A robot's head slides in and out on its tower. This is the head's floor.

- Datum: tower axis with the head at zero, x outward. Travel: -27 to +93 mm.
- Hanging below: rail, M3 screws along y = 0 from x = -67.5 to 92.5, every 40; gear rack, M3 threads at (-50,20.3), (35,20.3); trim, M3 screws at (106,±38).
- Standing above: upright, M4 threads at (94.5,±16).
- A ram, 40 mm wide, moves vertically from x = 114 outward, with a 12 mm rail on its back from x = 106. A 7 mm screw head on its side, at (130,-22), must stop under the floor.
- A cable bush fixed to the tower, 18.05 mm across, at (48,-38.5), ends the travel both ways.
- Tower screws, 11.2 mm heads, radius 48 at 90, 210, 330°: tightened from above.
- Shell: inside radius 75.5, M3 screws at 150 and 210°.
- Cover: inside half-width 58.1 at x = 53, 39.7 at x = 135.
- Load: 50 N, 154 mm outside the middle of the 58.8 mm rail carriage, which is fixed to the tower at x = 46.
- 60 a year.

Rail, rack and upright must stay in line with each other, so one flat plate carries all three: aluminium 6061-T6, 6 mm thick, milled to outline.

With the head fully out, the plate bends most at the carriage's front end: 50 N x 125 mm = 6,250 N mm. About 127 mm of width remains there beside the bush's slot, with a section modulus of 765 mm³. That gives 8 MPa, even without the rail's help. The thickness also leaves 1.5 mm above and below the M3 threads in the rear edge, which hold the shell.

The slot for the cable bush is 138 mm long. Its ends meet the bush after exactly 120 mm of travel, so it is the end stop as well.

Toward the front the plate forks round the ram, with 1 mm a side. The two arms reach x = 135, far enough for the ram's screw head to stop under one of them.

The outline's four inner corners, at (104,±21) and (53,±52.8), have a 2 mm radius, as no cutter can mill them sharp. A 3 mm radius would run off the 5.3 mm steps at x = 53. The 2 mm still clears the ram, its rail and the shell's ends at ±48°, these by 0.5 mm.

Three 12.5 mm holes let the tower screws pass with their heads. The upright's M4 screws are countersunk from below.

CAD program (build123d, mm):

```python
"""Head floor."""

import math
from build123d import *

UP = (0, 0, 1)
DOWN = (0, 0, -1)
LOW, CUT = (Align.CENTER, Align.CENTER, Align.MIN), Mode.SUBTRACT
CLEAR = {2: 2.4, 3: 3.4, 4: 4.5, 5: 5.5, 6: 6.6}  # clearance holes; a tapped hole has the screw's size


def ring(r, count, start=0):
    return [(r * math.cos(a), r * math.sin(a)) for a in (math.radians(start + 360 * k / count) for k in range(count))]


def level(z, places, x=0, y=0):
    return [(x + u, y + v, z) for u, v in places]


SHEET = 1.5
HUB_SCREWS = ring(48, 3, 90)
WORLD = Location()
COLUMN_D = 154
REAR_SCREWS = (150, 210)  # the angles of the shell's screws
REACH = (-27, 93)
RAIL15, RAIL12 = (180, 15, 10, 40, 16, 32, 58.8, 25), (200, 12, 8, 25, 13, 27, 45.4, 20)  # length, width, height, pitch; carriage: height, width, length, screw pitch
FLOOR_T = 6
REACH_RAIL_X = 12.5
REACH_MOTOR = (38, 34)
BUSH = (48, -38.5)
BUSH_HOLE = 18
BUSH_D = BUSH_HOLE + 0.05
REACH_GEAR = (1, 18)
REACH_RACK_Y = REACH_MOTOR[1] - REACH_GEAR[0] * REACH_GEAR[1] / 2
REACH_RACK_SCREWS = [(x, REACH_RACK_Y - 4.7) for x in (-50, 35)]
HEAD_ROOT = (47, 61)
HEAD_TIP = (176, 32)
HEAD_CORNER = 4.5
FLANK_LEAN = math.atan2(HEAD_ROOT[1] - HEAD_TIP[1], HEAD_TIP[0] - HEAD_ROOT[0])
COVER_SCREWS = [(106, -38), (106, 38)]
RAM_X = (114, 162)
UPRIGHT_X = (88, RAM_X[0] - RAIL12[4])
UPRIGHT_SCREWS = [(sum(UPRIGHT_X) / 2, y) for y in (-16, 16)]


def spots(frame, points, way=UP):
    return [frame * Plane(p, z_dir=way).location for p in points]


def studs(points, d, height, way=UP, mode=Mode.ADD):
    with Locations(*spots(WORLD, points, way)):
        Cylinder(d / 2, height, align=LOW, mode=mode)


def holes(points, d, depth, way=UP):
    studs(points, d, depth, -Vector(way), CUT)


def countersinks(points, screw, depth, way=UP, below=0):
    holes(points, CLEAR[screw], depth, way)
    with Locations(*spots(WORLD, points, -Vector(way))):
        Cone(1.12 * screw + below + 0.05, 0.05, 1.12 * screw + below, align=LOW, mode=CUT)


def flank(x, inset=0):
    """Half the head's width there."""
    return HEAD_ROOT[1] - (x - HEAD_ROOT[0]) * math.tan(FLANK_LEAN) - inset / math.cos(FLANK_LEAN)


def wedge(root, inset):
    tip = HEAD_TIP[0] - inset
    return [(root, -flank(root, inset)), (tip, -flank(tip, inset)), (tip, flank(tip, inset)), (root, flank(root, inset))]


def head_outline(inset, root=53):
    with BuildSketch() as face:
        Polygon(*wedge(root, inset), align=None)
        fillet(face.vertices().group_by(Axis.X)[-1], max(HEAD_CORNER - inset, 1))
    return face.sketch


def shell_screws(z):
    """Each as its point on the outside, and its way out."""
    return [((x, y, z), Vector(x, y).normalized()) for angle in REAR_SCREWS for x, y in ring(COLUMN_D / 2, 1, angle)]


def head_plate(screws):
    with BuildPart() as part:
        with BuildSketch():
            with Locations((-0.4, 0)):  # the shell is screwed against its back
                Circle(COLUMN_D / 2 - SHEET - 0.4)
            add(head_outline(SHEET))
        extrude(amount=FLOOR_T)
        for point, way in screws:
            holes([Vector(point) - way * SHEET], 3, 9, way)
    return part.part


def rail_holes(rail, middle):
    count = int((rail[0] - 10) // rail[3]) + 1
    return [middle + (k - (count - 1) / 2) * rail[3] for k in range(count)]


REACH_RAIL_SCREWS = [(x, 0) for x in rail_holes(RAIL15, REACH_RAIL_X)]

with BuildPart() as part:
    add(head_plate(shell_screws(FLOOR_T / 2)))
    with BuildSketch():
        Polygon((200, 60), (135, 60), (135, 21), (104, 21), (104, -21), (135, -21), (135, -60), (200, -60), align=None)
        with Locations((BUSH[0] - sum(REACH) / 2, BUSH[1])):
            SlotOverall(REACH[1] - REACH[0] + BUSH_D, BUSH_D + 0.6)
    extrude(amount=FLOOR_T, dir=UP, mode=CUT)
    inner = part.edges().filter_by(Axis.Z).filter_by(lambda e: round(e.center().X) in (53, 104) and abs(e.center().Y) < 55)
    fillet(inner, 2)  # the outline's inner corners, for a 4 mm cutter
    holes(level(FLOOR_T, HUB_SCREWS), 12.5, FLOOR_T)  # the tower screws pass here
    holes(level(FLOOR_T, REACH_RAIL_SCREWS + COVER_SCREWS), 3, FLOOR_T)
    holes(level(FLOOR_T, REACH_RACK_SCREWS), CLEAR[3], FLOOR_T)
    countersinks(level(0, UPRIGHT_SCREWS), 4, FLOOR_T, DOWN)

result = part.part
```
